This part closes the load end of a 1 kW servo motor and carries the motor on its machine. Datum: the mounting face, z = 0, plus toward the load.
- Machine: 100 mm square face, 95 h7 pilot 3 high, four M6 on a 115 circle at 45°, heads on the motor side.
- Bearing 62 x 16, front face at z = -7.5, loaded with 1,180 N across, 196 N rearward.
- Bearing cap 88.8 across, back at z = -4.1, three M4 on a 78 circle from 30°. An O-ring 62 x 2 lies round its 61.9 spigot.
- Frame: end at z = -11, 100 mm square, its corners notched at 34 mm from the centrelines down to a 99 mm barrel; bore 94 H7, 6 deep; four M5 threads on a 106 circle from 56.5°; 3 mm dowel at (18, 46.5).
- The 44 mm rotor must leave to the front.
- Windings reach z = -28; bare metal stays 2.5 off.
- IP67, 100 °C.
- 12,000 a year.

Pilot, mounting face and bearing seat have to agree with each other, so I cut all three in one chucking. The blank is an A380 die casting, which brings the pockets and bolt notches along.

The bearing stops against a shoulder at z = -23.5. The opening behind it is 55 mm: enough for the 44 mm rotor, with over 3 mm of shoulder left. The hub ends at z = -25.5, which keeps 2.5 mm to the windings.

The M5 screws sink into counterbores 5.3 deep, so their heads stay under the mounting face. The ears are 6.4 thick, with pads to 10 under the M6 heads. Between the screws the plate is cored from behind to 3.5 mm, which saves metal. The pocket beside each M5 screw ends at 23.7 mm from the centreline, which leaves 1 mm to the counterbore. At 24.5 only 0.3 mm would be left, and the cutter could break through.

A spigot 5 long enters the frame, with a groove that squeezes a 1.5 mm O-ring by a fifth. The gland for the cap's ring is 1.6 high. The M4 threads run through and rely on thread locker to seal them.

CAD program (FreeCAD, mm):

```python
"""Front bracket."""

import math
import FreeCAD as App
import Part
from FreeCAD import Vector

FRAME_FRONT = -11
FRONT_BEARING_AT = -7.5  # front face
DRAFT = 1.5
BOSS_DRAFT = 2
PIN_DRAFT = 2.5
CORE_DRAFT = 3
STEP_LEAN = 0.2  # draft of a short step, in mm
CAST_FILLET, STEEL_ROUND = 0.7, 1.2  # inside corners, and the corners of cores
STOCK, PIN_STOCK = 0.5, 0.1  # on every cast face that is machined, and on a small cored hole's mouth
LEAD_IN, EDGE = 0.5, 0.3
BLEND = 2.5  # corners of the notches
CLEARANCE = {3: 3.4, 4: 4.5, 5: 5.5}
DRILL_POINT = 140
DOWEL_HOLE_DEPTH = 5
DOWEL_SLIP_D = 3.2
CLOCK_DOWEL = (18, 46.5)  # clocks the bracket on the frame
FLANGE = 100
FLANGE_CORNER_D = 130
EAR, EAR_ROUND, BOLT_PAD, BOLT_PAD_W = 6.4, 6, 10, 13
MOUNT_PCD, MOUNT_D = 115, 7
PILOT_D, PILOT_H = 94.98, 3
CAP_SEAT_D = 90.6  # leaves a gap round the cap
CAP_SEAT = -4.4
TIE_PCD, TIE_ANGLE, TIE_CBORE, TIE_SEAT = 106, 56.5, 9.4, -5.3
FRONT_HUB_D, FRONT_WEB, FRONT_SHOULDER, CAP_THREAD = 70, -7.6, 2, 6
RELIEF_D = 55  # passes the rotor, and clears the bearing's seals
CORNER_WALL, CORNER_FLOOR, CORED_SPANS = 1.6, -3.5, ((-32.2, -13.5), (13.5, 23.7))  # the second span leaves 1 mm to the M5 screw's counterbore
NOTCH_POCKET = (4, 10)  # radial, across
CAP_PCD = 78
CAP_START = 30
GLAND_D, GLAND_H = 67.8, 1.6  # closed by cap and bracket on all four sides: 20 % squeeze, 67 % filled
CLAMP_GAP = 0.3  # the cap stands off its seat, so that its screws (1 N m) clamp the narrowest outer ring too
SPIGOT_LENGTH, SPIGOT_WALL = 5, 2.7
FRONT_SPIGOT_FIT = -0.01
RING_GROOVE_W = 2
RING_GROOVE_DEPTH = 1.2
RING_GROOVE_AT = 1.2
BARREL_D = 99
NOTCH = 34
FRONT_SEAT_D = 94
DOWEL_BOSS_D, DOWEL_BOSS_TIE, SCREW_BOSS = 6.6, 4, 10
FRONT_BEARING = (30, 62, 16)
HOUSING_FIT = 0.01

ORIGIN, UP = Vector(0, 0, 0), Vector(0, 0, 1)


def polar(radius, angle):
    return radius * math.cos(math.radians(angle)), radius * math.sin(math.radians(angle))


def circle_of(pcd, count, start=0):
    return [polar(pcd / 2, start + k * 360 / count) for k in range(count)]


def lean(height, angle=DRAFT):
    return height * math.tan(math.radians(angle))


def point_of(d):
    return d / 2 / math.tan(math.radians(DRILL_POINT / 2))


TIE_HOLES = circle_of(TIE_PCD, 4, TIE_ANGLE)
MOUNT_HOLES = circle_of(MOUNT_PCD, 4, 45)
CAP_HOLES = circle_of(CAP_PCD, 3, CAP_START)


def turned_section(points):
    """A solid of revolution from the (radius, z) points of its half section."""
    outline = Part.makePolygon([Vector(r, 0, z) for r, z in [*points, points[0]]])
    return Part.Face(outline).revolve(ORIGIN, UP, 360)


def edges_at(shape, z):
    """The edges that lie flat at a height."""
    return [e for e in shape.Edges
            if abs(e.CenterOfMass.z - z) < 0.001 and all(abs(v.Z - z) < 0.001 for v in e.Vertexes)]


def spigot_profile(seat_d, fit, face, way):
    """A bracket's spigot from its shoulder to its end, with the O-ring's groove and a lead-in."""
    r, floor = (seat_d + fit) / 2, seat_d / 2 - RING_GROOVE_DEPTH
    steps = [(r, 0), (r, RING_GROOVE_AT), (floor, RING_GROOVE_AT), (floor, RING_GROOVE_AT + RING_GROOVE_W), (r, RING_GROOVE_AT + RING_GROOVE_W), (r, SPIGOT_LENGTH - LEAD_IN), (r - LEAD_IN, SPIGOT_LENGTH)]
    return [(radius, face + way * z) for radius, z in steps]


# An outline is a counterclockwise list of corners (x, y, radius, from, to): the centre of each
# corner and the directions of the outward normal where it starts and ends. Inside corners have
# a radius of 0 or less.

def rounded_rectangle(left, right, low, high, r):
    return [(right - r, high - r, r, 0, 90), (left + r, high - r, r, 90, 180),
            (left + r, low + r, r, 180, 270), (right - r, low + r, r, 270, 360)]


def slot(start, end, y, r):
    return [(end, y, r, -90, 90), (start, y, r, 90, 270)]


def turn_outline(outline, angle):
    c, s = polar(1, angle)
    return [(x * c - y * s, x * s + y * c, r, a + angle, b + angle) for x, y, r, a, b in outline]


def drafted(outline, z, start, end, draft):
    """A solid from start to end whose outline has its full size at z and shrinks away from there."""
    def at(corner, angle, height):
        dx, dy = polar(corner[2] - lean(abs(height - z), draft), angle)
        return Vector(corner[0] + dx, corner[1] + dy, height)

    faces, start_edges, end_edges = [], [], []
    for corner, following in zip(outline, outline[1:] + outline[:1]):
        x, y, _, a, b = corner
        first = min(a, b)
        side = Part.makeLine(at(corner, first, start), at(corner, first, end))
        faces.append(side.revolve(Vector(x, y, 0), UP, abs(b - a)))
        for height, edges in ((start, start_edges), (end, end_edges)):
            edges.append(Part.Arc(at(corner, a, height), at(corner, (a + b) / 2, height), at(corner, b, height)).toShape())
        p, q = at(corner, b, start), at(following, following[3], start)
        if (q - p).Length > 0.001:
            p_end, q_end = at(corner, b, end), at(following, following[3], end)
            faces.append(Part.Face(Part.makePolygon([p, q, q_end, p_end, p])))
            start_edges.append(Part.makeLine(p, q))
            end_edges.append(Part.makeLine(p_end, q_end))
    faces += [Part.Face(Part.Wire(start_edges)), Part.Face(Part.Wire(end_edges))]
    solid = Part.makeSolid(Part.makeShell(faces))
    if solid.Volume < 0:
        solid.reverse()
    return solid


def four(shape, start=0):
    return [shape.rotated(ORIGIN, UP, start + turn) for turn in range(0, 360, 90)]


FRONT_COLLAR = FRONT_BEARING_AT - FRONT_BEARING[2]
FRONT_HUB_END = FRONT_COLLAR - FRONT_SHOULDER
FRONT_SEAT_R = (FRONT_BEARING[1] + HOUSING_FIT) / 2
CAP_BACK = CAP_SEAT + CLAMP_GAP
GLAND_FLOOR = CAP_BACK - GLAND_H
RELIEF_TOP_R = RELIEF_D / 2 + STEP_LEAN * FRONT_SHOULDER / (FRONT_SHOULDER + STOCK)
FRONT_BORE_PROFILE = [(CAP_SEAT_D / 2 + EDGE, PILOT_H), (CAP_SEAT_D / 2, PILOT_H - EDGE), (CAP_SEAT_D / 2, CAP_SEAT), (GLAND_D / 2, CAP_SEAT), (GLAND_D / 2, GLAND_FLOOR),
                      (FRONT_SEAT_R + EDGE, GLAND_FLOOR), (FRONT_SEAT_R, GLAND_FLOOR - EDGE), (FRONT_SEAT_R, FRONT_COLLAR), (RELIEF_TOP_R, FRONT_COLLAR), (RELIEF_D / 2, FRONT_HUB_END)]

back = FRAME_FRONT - STOCK  # of the casting
below = FRAME_FRONT - STOCK / 2  # where the cutters start

# the flange: a square with its corners on a circle
ear_x = FLANGE / 2 - EAR_ROUND
ear_y = math.sqrt((FLANGE_CORNER_D / 2 - EAR_ROUND) ** 2 - ear_x ** 2)
ear_angle = math.degrees(math.atan2(ear_y, ear_x))
ear = [(ear_x, ear_y, EAR_ROUND, 0, ear_angle), (0, 0, FLANGE_CORNER_D / 2, ear_angle, 90 - ear_angle), (ear_y, ear_x, EAR_ROUND, 90 - ear_angle, 90)]
flange = [corner for turn in range(0, 360, 90) for corner in turn_outline(ear, turn)]
plate = drafted(flange, STOCK, 0, FRAME_FRONT, DRAFT)

# corner notches for the mounting bolts, and the pads that the bolts bear on
near, far = FLANGE / 2 - BLEND, FLANGE / 2 + BLEND
notch = [(NOTCH + BLEND, NOTCH + BLEND, BLEND, 180, 270),
         (near, NOTCH - BLEND, -BLEND, 270, 180),
         (far, NOTCH - BLEND, BLEND, 180, 360),
         (far, far, BLEND, 0, 90),
         (NOTCH - BLEND, far, BLEND, 90, 270),
         (NOTCH - BLEND, near, -BLEND, 270, 180)]
plate = plate.cut(four(drafted(notch, back, below, -EAR, CORE_DRAFT)))
pad = slot(MOUNT_PCD / 2 - BOLT_PAD_W / 2, MOUNT_PCD / 2, 0, BOLT_PAD_W / 2)
plate = plate.multiFuse(four(drafted(pad, -EAR, -EAR, -BOLT_PAD, CORE_DRAFT), 45)).removeSplitter()

# the plate is cored out from behind, beside each notch and each screw
pocket_top = FLANGE / 2 - CORNER_WALL
long_pocket, short_pocket = [rounded_rectangle(start, end, pocket_top - NOTCH / 2, pocket_top, STEEL_ROUND) for start, end in CORED_SPANS]
radial, across = NOTCH_POCKET
pocket_inner = BARREL_D / 2 - radial / 2
notch_pocket = turn_outline(rounded_rectangle(pocket_inner, pocket_inner + radial, -across / 2, across / 2, STEEL_ROUND), 135)
# the notch's pocket opens into the long one through its side wall
wall = CORED_SPANS[0][0]
x, y = notch_pocket[3][:2]
meet = math.degrees(math.acos((wall - x) / STEEL_ROUND))
joined_pocket = [*long_pocket[:2],
                 (wall, y + polar(STEEL_ROUND, meet)[1], 0, 180, meet),
                 (x, y, STEEL_ROUND, meet, 135),
                 *notch_pocket[:2],
                 (wall, wall + pocket_inner * math.sqrt(2), 0, 315, 180),
                 *long_pocket[2:]]
pockets = [pocket for outline in (joined_pocket, short_pocket)
           for pocket in four(drafted(outline, back, below, CORNER_FLOOR, BOSS_DRAFT))]
plate = plate.cut(pockets)
dowel_boss = drafted(slot(CLOCK_DOWEL[0] - DOWEL_BOSS_TIE, CLOCK_DOWEL[0], CLOCK_DOWEL[1], DOWEL_BOSS_D / 2),
                     CORNER_FLOOR, CORNER_FLOOR, FRAME_FRONT, BOSS_DRAFT)

# pilot, spigot and bearing hub, in the open middle of the plate
spigot_end, spigot_r = back - SPIGOT_LENGTH, FRONT_SEAT_D / 2 + STOCK
inner, outer, slope = FRONT_HUB_D / 2, FRONT_SEAT_D / 2 - SPIGOT_WALL, lean(FRONT_WEB - spigot_end)
plate = plate.cut(Part.makeCylinder((outer + spigot_r) / 2, STOCK - back, Vector(0, 0, back)))
spigot = spigot_profile(FRONT_SEAT_D, FRONT_SPIGOT_FIT, FRAME_FRONT, -1)
hub = turned_section([
    (0, PILOT_H), (PILOT_D / 2 - EDGE, PILOT_H), (PILOT_D / 2, PILOT_H - EDGE), (PILOT_D / 2, CORNER_FLOOR),
    (spigot_r + lean(CORNER_FLOOR - spigot_end), CORNER_FLOOR), (spigot_r + lean(FRAME_FRONT - spigot_end), FRAME_FRONT),
    *spigot,
    (outer - lean(spigot[-1][1] - spigot_end), spigot[-1][1]), (outer - slope, FRONT_WEB), (inner + slope, FRONT_WEB), (inner, spigot_end),
    (inner - lean(spigot_end - FRONT_HUB_END, BOSS_DRAFT), FRONT_HUB_END), (0, FRONT_HUB_END)])
hub = hub.makeFillet(CAST_FILLET, edges_at(hub, FRONT_WEB))
bracket = plate.multiFuse([dowel_boss, hub]).removeSplitter()
bracket = bracket.makeFillet(CAST_FILLET, edges_at(bracket, CORNER_FLOOR))

# a pad from hub to spigot for each screw of the cap
half, low = SCREW_BOSS / 2, SCREW_BOSS / 2 - lean(CAP_THREAD, CORE_DRAFT)
section = [(-half, CAP_SEAT), (half, CAP_SEAT), (low, CAP_SEAT - CAP_THREAD), (-low, CAP_SEAT - CAP_THREAD), (-half, CAP_SEAT)]
screw_pad = Part.Face(Part.makePolygon([Vector(inner - 1, y, z) for y, z in section])).extrude(Vector(outer - inner + 2, 0, 0))
bracket = bracket.multiFuse([screw_pad.rotated(ORIGIN, UP, CAP_START + turn) for turn in (0, 120, 240)]).removeSplitter()

# seats of cap, O-ring and bearing
bore = turned_section([(0, PILOT_H + 1), (FRONT_BORE_PROFILE[0][0], PILOT_H + 1), *FRONT_BORE_PROFILE,
                       (RELIEF_D / 2, FRONT_HUB_END - 1), (0, FRONT_HUB_END - 1)])
bracket = bracket.cut(bore)

holes = []
for x, y in MOUNT_HOLES:
    holes.append(Part.makeCylinder(MOUNT_D / 2, 14, Vector(x, y, -13)))
for x, y in TIE_HOLES:
    holes.append(Part.makeCylinder(CLEARANCE[5] / 2, 14, Vector(x, y, -13)))
    holes.append(Part.makeCylinder(TIE_CBORE / 2, 1 - TIE_SEAT, Vector(x, y, TIE_SEAT)))
for x, y in CAP_HOLES:
    holes.append(Part.makeCylinder(4 / 2, 14, Vector(x, y, -13)))
bracket = bracket.cut(holes)

# the dowel's hole is cored, then drilled
x, y = CLOCK_DOWEL
core_r, core_depth = (DOWEL_SLIP_D - PIN_STOCK) / 2, CORNER_FLOOR - back
bracket = bracket.cut(Part.makeCone(core_r, core_r - lean(core_depth, PIN_DRAFT), core_depth, Vector(x, y, back)))
drill = turned_section([(0, -1), (DOWEL_SLIP_D / 2, -1), (DOWEL_SLIP_D / 2, DOWEL_HOLE_DEPTH), (0, DOWEL_HOLE_DEPTH + point_of(DOWEL_SLIP_D))])
bracket = bracket.cut(drill.translated(Vector(x, y, FRAME_FRONT)))

result = bracket.removeSplitter()
Part.show(result)
```
